- Closes the rear of a hollow steel upright that carries one end of a router's gantry beam, and keeps its walls from leaning sideways.
- Datum: u outward from the upright's inner face, h up from its underside.
- Inner wall: inside face at u = 8, from h = 13 to 244.
- Outer wall: inside face at u = 182, from h = -161 to 244.
- Bottom plate: u = 0 to 103, top at h = 13.
- Drive wall: 10 mm thick, u = 103 to 113, from h = -161 to 13. Its end is flush with the upright's rear.
- Head plate above: underside at h = 244.
- Floor plate below: top at h = -161, from u = 104 to 190.
- Loads: 750 N sideways at the top. At full-speed overrun a polyurethane buffer 25 mm across strikes the rear at u = 112, h = -130, with about 17 J.
- All joints are permanent. Dust must stay out. 400 a year.

One plate can close both the box above and the narrow skirt that hangs beside it. I cut it as an upside-down L: 174 mm wide from h = 13 to 244, then a tail 69 mm wide down to h = -161. Two plates would need a seam right at the inner corner, where the skirt's load turns into the box.

The sideways force is small for a plate loaded in its own plane. The skirt hangs free, so at its foot the web is held only by the 95 mm that stand on the bottom plate: 750 N x 231 mm over 6 x 95² / 6 mm³ is about 19 MPa, against a yield point of 235 MPa. Even a strip that narrow all the way up would give only about 0.04 mm at the top. So 6 mm of S235 is stiff enough, and it welds well to the walls around it.

The buffer's centre falls on the end of the 10 mm drive wall. It presses the web only along its first 12 mm, next to the weld, so the skirt needs no extra pad.

Laser cutting gives the stepped outline in one pass with no tool to pay for. There are no holes, because dust must stay out.

The model, in build123d:

```python
"""Rear web."""

from build123d import *

UP_W = 190
UP_H = 244
SKIRT_U = 103
SKIRT_H = 161
WALL_T = 8
WEB_T = 6
DRIVE_T = 10
SOLE_T = HEAD_T = PAD_T = 13  # as milled


def prism(corners, t, plane=Plane.XY, mode=Mode.ADD):
    with BuildSketch(plane) as outline:
        Polygon(*corners, align=None)
    extrude(outline.sketch, t, dir=plane.z_dir, mode=mode)


high = UP_H

step, outer = SKIRT_U + DRIVE_T, UP_W - WALL_T
with BuildPart() as p:
    prism([(WALL_T, SOLE_T), (step, SOLE_T), (step, -SKIRT_H), (outer, -SKIRT_H), (outer, high), (WALL_T, high)], WEB_T)

result = p.part
```
